Please design the outer side plate for the last 2,800 mm of a transporter's deck. It is the vehicle's visible flank, takes knocks in the aisle, and holds lamps and service covers.

Measure from the lower front corner, along and up. The deck's top is at 540 up, and the deck plate ends against your inner face. The front end continues into the next side length at full strength. The rear end meets a 50 mm end plate. A 20 mm skin lies behind you, and will be cut out to match your service openings.

Two removable covers, 660 × 310, lie on the outer face, centred at (700, 155) and (1,920, 155). Each has four M8 screws, 22 in from its edges. Fitters need at least 550 × 200 clear behind each.

Two marker lamps, 146 × 106 and 34 deep, sit on the inner skin at (445, 415) and (2,095, 415). They must not stand proud. The flank's row of upright pockets, 120 × 300, runs on over your length: centre them at 125, 1,275, 1,525 and 2,680 along, all 330 up. The inner skin closes them from behind. Eight plates a year.

Lamp depth and knocks settle the thickness. In 40 mm plate the 34 mm lamps lie 6 mm below the surface, out of reach of a scrape. S355 suits a plate welded into the frame, and at 40 mm it is flame cut.

The lamp pockets are 150 × 110 mm, which leaves 2 mm all round. The service openings are 570 × 220 mm with 30 mm corners. That is above the clear size asked for, and each cover still laps the plate by 45 mm. The lap holds the M8 threads, tapped right through. Four upright pockets, 120 × 300 mm, are cut as well.

The plate is 540 mm high, so it covers the deck plate's edge and ends flush with the top. Only the front end has a double V with a 2 mm root, for the full-strength joint to the next length. The rear end stays square against the end plate. The cut edges are broken, because hands reach them.

CAD program (CadQuery, mm):

```python
"""Rear side plate: x runs back from its front end, and y up from the floor, so that its lower edge is at y = 960."""

import math
import cadquery as cq

DECK_TOP, DECK_LOW = 1500, 960
LINES = 6
PITCH = 1400
END_T = 50
SIDE_T = 40
DECK_L = LINES * PITCH + 2 * END_T
AXLE_Y = [END_T + PITCH * (k + 0.5) for k in range(LINES)]
CROSS_Y = [END_T + PITCH * k for k in range(1, LINES)]
SECTION_L = 2 * PITCH  # long plates are butt-welded from three lengths that fit the cutting table
SECTION_Y = [END_T + SECTION_L * k for k in range(3)]
BEVEL, ROOT_FACE = 30, 2  # double V of each butt joint, welded right through and ground flush; the weld metal is not drawn
HATCH_W = 660
HATCH_H = 310
HATCH_LAP = 45
HATCH_Y = [y + {0: 180, LINES - 1: -180}.get(k, 0) for k, y in enumerate(AXLE_Y)]
HATCH_Z = DECK_LOW + HATCH_H / 2
HATCH_SCREWS = [(u * (HATCH_W / 2 - 22), v * (HATCH_H / 2 - 22)) for u in (-1, 1) for v in (-1, 1)]
POCKET_W, POCKET_Z = 120, (1140, 1440)
POCKET_Y = [y + side * 125 for y in CROSS_Y for side in (-1, 1)] + [470, DECK_L - 170]
MARKER_Y, MARKER_Z, MARKER_POCKET = [260, 1825, 2425, 3245, 4780, 6095, 7745], 1375, (150, 110)


def around(middle, points):
    return [(middle[0] + x, middle[1] + y) for x, y in points]


def window(size, at, radius):
    outline = cq.Sketch().push(at).rect(*size).reset().vertices().fillet(radius)
    return cq.Workplane("XY").placeSketch(outline).extrude(SIDE_T)


def in_section(k, places):
    return [(y - SECTION_Y[k], z) for y, z in places if 0 < y - SECTION_Y[k] < SECTION_L]


def hatch_places(k):
    return in_section(k, [(y, HATCH_Z) for y in HATCH_Y])


def side_taps(k):
    return [p for at in hatch_places(k) for p in around(at, HATCH_SCREWS)]


k = 2

rise = (SIDE_T - ROOT_FACE) / 2
back = rise * math.tan(math.radians(BEVEL))

# the plate's long section, with the double bevel at its front end
plate = (
    cq.Workplane("XZ", origin=(0, DECK_TOP, 0))
    .polyline([
        (back, 0),
        (SECTION_L, 0),
        (SECTION_L, SIDE_T),
        (back, SIDE_T),
        (0, SIDE_T - rise),
        (0, rise),
    ])
    .close()
    .extrude(DECK_TOP - DECK_LOW)
)

plate = (
    plate
    .cut(window((HATCH_W - 2 * HATCH_LAP, HATCH_H - 2 * HATCH_LAP), hatch_places(k), 30))
    .cut(window((POCKET_W, POCKET_Z[1] - POCKET_Z[0]), in_section(k, [(y, sum(POCKET_Z) / 2) for y in POCKET_Y]), 20))
    .cut(window(MARKER_POCKET, in_section(k, [(y, MARKER_Z) for y in MARKER_Y]), 20))
    .cut(cq.Workplane("XY").pushPoints(side_taps(k)).circle(8 / 2).extrude(SIDE_T))
)

result = plate
```
